Inside a driverless truck's sensor head, a lidar and a depth camera stand back to back over a flat shelf, and one part holds both. Heights are from the shelf's top. The lidar, 0.54 kg and 70 mm wide, has a flat front face from 93 to 149 mm high, with four M4 threads 50 mm apart at 108 and 138. The camera is 25 mm wide, 90 high and 26 deep. It looks forward through a slot centred at 110 mm, and has M3 threads in its back at 87.5 and 132.5. The head's shell is 31.5 mm ahead of the lidar's face. The shelf has two M4 threads, 44 mm apart and 24 mm behind that face. The camera's 5 mm cable comes from behind and enters it from below. The lidar mustn't wander as the truck rolls. 150 a year.

Between lidar and shell there are 31.5 mm, and the camera takes 26. That leaves 5.5 mm, so the post is a single upright sheet with a device on each face. DC01 of 4 mm fits, and is thick enough to sink an M3 countersunk head.

The sheet is laser-cut, bent once to an L and zinc plated. It is 76 mm wide, a little more than the lidar. A jolt of 1 g, about 6 N, bends it by 6 × 130³ / (3 × 210,000 × 267) = 0.08 mm, even if it were as narrow all the way up as it is beside its cable hole.

The camera's screws go in from behind and are countersunk, because the lidar's flat face covers the upper one. The lidar's screws go in from the front, either side of the camera. A 26 mm hole below the camera lets its cable through a rubber grommet. The foot runs back under the lidar, where two M4 screws stay within reach.

The model, in build123d:

```python
"""Sensor post. Here z is the height over the floor, with the shelf's top at z = 1687, and the truck's nose is toward -y."""

from build123d import *

SIDES = (-1, 1)
CLEAR = {3: 3.4, 4: 4.5, 5: 5.5, 6: 6.6, 8: 9, 10: 11, 12: 13.5}


def pair(x, *heights):
    return [(side * x, height) for height in heights for side in SIDES]


def front(y):
    """A face that looks toward the nose; its spots are (x, height)."""
    return Plane.XZ.offset(-y)


def level(z):
    return Plane.XY.offset(z)


def flank(x):
    """A face that looks to the right; its spots are (y, height)."""
    return Plane.YZ.offset(x)


SHEET_WAY_D = 26
CROSS_DIP = 1683
SLOT_Z = 1797
SHELF_T = 4
SHELF_TOP = CROSS_DIP + SHELF_T
POST_T, POST_Y, POST_HALF, POST_TOP, POST_SCREWS, POST_WAY = 4, 270, 38, 1836, pair(22, 298), (0, 1720)
CAMERA_SCREWS, LIDAR_SCREWS = [(0, SLOT_Z - 22.5), (0, SLOT_Z + 22.5)], pair(25, 1795, 1825)
HANGING = (Align.CENTER, Align.CENTER, Align.MAX)


def outline(*corners):
    """A sketch through corners (x, y); a third number rounds that corner."""
    with BuildSketch() as sketch:
        Polygon(*[corner[:2] for corner in corners], align=None)
        for corner in corners:
            if len(corner) > 2:
                fillet(sketch.vertices().sort_by_distance((*corner[:2], 0))[0], corner[2])
    return sketch.sketch


def beside(path, distance):
    """The path moved to its left, with mitred corners."""
    ways = [(Vector(*b) - Vector(*a)).normalized() for a, b in zip(path, path[1:])]
    lefts = [Vector(-way.Y, way.X) for way in ways]
    mitres = [lefts[0], *[(a + b) / (1 + a.dot(b)) for a, b in zip(lefts, lefts[1:])], lefts[-1]]
    return [(x + distance * mitre.X, y + distance * mitre.Y) for (x, y), mitre in zip(path, mitres)]


def strip(path, thickness, radius):
    """The section of bent sheet that lies to the left of a path; radius is the inside one, for all bends or for each."""
    other, near, far = beside(path, thickness), [], []
    radii = radius if isinstance(radius, list) else [radius] * (len(path) - 2)
    for a, b, c, inner, r in zip(path, path[1:], path[2:], other[1:], radii):
        turns_left = (b[0] - a[0]) * (c[1] - b[1]) > (b[1] - a[1]) * (c[0] - b[0])
        near.append((*b, r + thickness * turns_left))
        far.append((*inner, r + thickness * (not turns_left)))
    return outline(path[0], *near, path[-1], other[-1], *reversed(far), other[0])


def seats(face, spots, height=0):
    """Places on a face, each with its z pointing out of it."""
    return [face.location * Pos(*spot, height) for spot in spots]


def seats_behind(face, spots, depth=0):
    """Places on the far side of a face, each with its z pointing away."""
    return [place * Rot(180, 0, 0) for place in seats(face, spots, -depth)]


def holes(diameter, places, depth):
    with Locations(*places):
        Cylinder(diameter / 2, depth, align=HANGING, mode=Mode.SUBTRACT)


def through(diameter, places, thickness):
    holes(diameter, [place * Pos(0, 0, 1) for place in places], thickness + 2)


def countersunk(size, places, thickness):
    through(CLEAR[size], places, thickness)
    with Locations(*places):
        Cone(0, 1.12 * size, 1.12 * size, align=HANGING, mode=Mode.SUBTRACT)


with BuildPart() as post:
    extrude(flank(0) * strip([(POST_Y, POST_TOP), (POST_Y, SHELF_TOP), (POST_Y + 40, SHELF_TOP)], POST_T, POST_T), POST_HALF, both=True)
    through(CLEAR[4], seats(level(SHELF_TOP + POST_T), POST_SCREWS), POST_T)
    through(CLEAR[4], seats(front(POST_Y), LIDAR_SCREWS), POST_T)
    countersunk(3, seats_behind(front(POST_Y), CAMERA_SCREWS, POST_T), POST_T)
    through(SHEET_WAY_D, seats(front(POST_Y), [POST_WAY]), POST_T)

result = post.part
```
